A table-top plasma cleaner needs a shell over its works. Heights are from the bench, depths from the shell's front edge, sides from the middle as the operator sees them.
- Front panel: 250.6 mm wide, 199.6 high, top corners of 14.3 radius, lower edge at 11.7, face 12.7 deep. The works draw out forward with it.
- Steel floor: 251.6 wide, underside at 10.
- Mains connectors, up to 54 high at the rear, travel with the works. The plate that bears them is 220 wide, reaches from the floor's rear lip up to 62, and its rear face is 198.9 deep.
- A glass outlet leaves rearward at 140 high, 22.5 left, through a grommet for a 21 mm hole. It ends 225.7 deep and needs 20 mm free for a hose.
- Heat: 45 W, much of it from a tube 93 deep, 82 right. Outside at most 50 °C in a 25 °C room.
- The glow, level with the outlet, must show on the left.
- No 12 mm finger may enter; 8.8 MHz is screened.
- Limits: 280 wide, 240 high.
- 400 a year.

The shell has to let out 45 W, yet stop fingers and radio frequency. DC01 sheet of 1.2 mm folds cold and spot-welds to the steel floor. It is punched and folded, because each of its 200 equal vents then takes one stroke.

One sheet makes the top, both sides and the rear wall, so only the rear corners have seams. There 12.7 mm side flanges lap the wall and are welded to it. The wall stops 55 mm above the bench, 1 mm over the mains connectors, so they can pass under it with the works. Their plate shuts the opening below the wall, but for slits under 6 mm.

The vents are 4 mm, far too small for a finger. One top field lies over the hot tube, and the side fields, 125 to 177 mm high, are level with the glow. The cabinet's top, sides, front and rear have about 0.24 m²; 45 W / (0.24 × 10 W/m²K) is 19 K, or 44 °C on average. The top over the tube gets hotter than that, and only 6 K are left to the limit, so 50 °C is not yet shown to hold there: it must be measured on a first unit at full power. The shoulders' 14.8 mm inner radius keeps an even 0.5 mm gap round the panel.

CAD program (build123d, mm):

```python
"""Cover."""

from build123d import *

DEPTH, WIDTH, HEIGHT = 203, 254, 203
CASE_T = 1.2
SHOULDER_R = 16
FOOT_H = 10
TOP_Z = FOOT_H + HEIGHT
INNER_Y = WIDTH / 2 - CASE_T
LAP_W, LAP_GAP = 12.7, 0.2  # the sides' flanges, spot-welded over the rear wall
LAP_HOLE, LAP_HOLE_D = (-120, 24), 3
LAP_H = HEIGHT - SHOULDER_R - 2
WALL_X = DEPTH - 2 * CASE_T - LAP_GAP  # inside of the rear wall
WALL_FOOT_Z = 55
SHOULDER_END, WALL_Y, WALL_CORNER = WALL_X + CASE_T, INNER_Y - 0.8, 11  # the shoulders wrap over the wall's corners
WALL_TOP_Z = TOP_Z - 3.5  # a punch's width parts the corners from the shoulders
RELIEF, RELIEF_PAST = 1.3, 0.7  # at the ends of the rear folds
FOLD_Y = WIDTH / 2 - SHOULDER_R - 1.5
VENT_D = 4
TOP_VENT_X, TOP_VENT_Y, TOP_VENT_PITCH, TOP_VENTS = 87.5, 69.5, 12.7, (7, 4)
SIDE_VENT_Z, SIDE_VENT_PITCH, SIDE_VENTS = 151, 9.5, (12, 6)
AXIS_Y, AXIS_Z = 22.5, 140
PORT_HOLE = 21


def folded(plane, t, *points, radius=None):
    """The section of a sheet of thickness t, bent square at these points of its middle plane."""
    points = [Vector(*p) for p in points]
    lefts = [Vector(0, 0, 1).cross(b - a).normalized() * t / 2 for a, b in zip(points, points[1:])]
    mitres = [lefts[0], *[a + b for a, b in zip(lefts, lefts[1:])], lefts[-1]]
    turns = [a.cross(b).Z for a, b in zip(lefts, lefts[1:])]
    right, left = [[p + side * m for p, m in zip(points, mitres)] for side in (-1, 1)]
    with BuildSketch(plane) as sketch:
        with BuildLine():
            Polyline(*right, *reversed(left), close=True)
        make_face()
        for side, corners in ((-1, right), (1, left)):
            for corner, turn in zip(corners[1:], turns):
                fillet(sketch.vertices().sort_by_distance(corner)[0], (radius or t) + t * (side * turn < 0))
    return sketch.sketch


t = CASE_T
side, top = WIDTH / 2 - t / 2, TOP_Z - t / 2
wrap_end, fold_start = DEPTH - 2 * t, WALL_X - t
with BuildPart() as cover:
    extrude(folded(Plane.YZ, t, (-side, FOOT_H), (-side, top), (side, top), (side, FOOT_H), radius=SHOULDER_R - t), SHOULDER_END, dir=(1, 0, 0))
    with BuildSketch(Plane.XY.offset(TOP_Z)):  # room for the rear fold, and its reliefs
        with Locations((fold_start, 0)):
            Rectangle(2 * t, 2 * FOLD_Y, align=(Align.MIN, Align.CENTER))
        with Locations(*[(SHOULDER_END, s * (FOLD_Y + RELIEF / 2)) for s in (-1, 1)]):
            SlotOverall(2 * (SHOULDER_END - fold_start + RELIEF_PAST), RELIEF)
    extrude(amount=-t, mode=Mode.SUBTRACT)
    with BuildSketch(Plane.XZ):  # room for the laps' folds, and their reliefs
        with Locations((wrap_end, FOOT_H)):
            Rectangle(2 * t, LAP_H, align=Align.MIN)
        with Locations((SHOULDER_END, FOOT_H + LAP_H + RELIEF / 2)):
            SlotOverall(2 * (SHOULDER_END - wrap_end + RELIEF_PAST), RELIEF)
    extrude(amount=WIDTH / 2, both=True, mode=Mode.SUBTRACT)
    extrude(folded(Plane.XZ, t, (fold_start - 5, top), (WALL_X + t / 2, top), (WALL_X + t / 2, top - 10)), FOLD_Y, both=True)
    with BuildSketch(Plane.YZ.offset(WALL_X)) as wall:
        with Locations((0, WALL_FOOT_Z)):
            Rectangle(2 * WALL_Y, WALL_TOP_Z - WALL_FOOT_Z, align=(Align.CENTER, Align.MIN))
        fillet(wall.vertices().group_by(Axis.Y)[-1], WALL_CORNER)
        with Locations((AXIS_Y, AXIS_Z)):
            Circle(PORT_HOLE / 2, mode=Mode.SUBTRACT)
    extrude(amount=t)
    for s in (-1, 1):
        lap = folded(Plane.XY.offset(FOOT_H), t, (wrap_end - 5, s * side), (DEPTH - t / 2, s * side), (DEPTH - t / 2, s * (WIDTH / 2 - LAP_W)))
        extrude(lap, LAP_H, dir=(0, 0, 1))
    with BuildSketch(Plane.YZ.offset(DEPTH)):
        with Locations(LAP_HOLE):
            Circle(LAP_HOLE_D / 2)
    extrude(amount=-t, mode=Mode.SUBTRACT)
    with BuildSketch(Plane.XY.offset(TOP_Z)):
        with Locations((TOP_VENT_X, -TOP_VENT_Y), (TOP_VENT_X, TOP_VENT_Y)):
            with GridLocations(TOP_VENT_PITCH, TOP_VENT_PITCH, *TOP_VENTS):
                Circle(VENT_D / 2)
    extrude(amount=-t, mode=Mode.SUBTRACT)
    with BuildSketch(Plane.XZ):
        with Locations((DEPTH / 2, SIDE_VENT_Z)):
            with GridLocations(SIDE_VENT_PITCH, SIDE_VENT_PITCH, *SIDE_VENTS):
                Circle(VENT_D / 2)
    extrude(amount=WIDTH / 2, both=True, mode=Mode.SUBTRACT)

result = cover.part
```
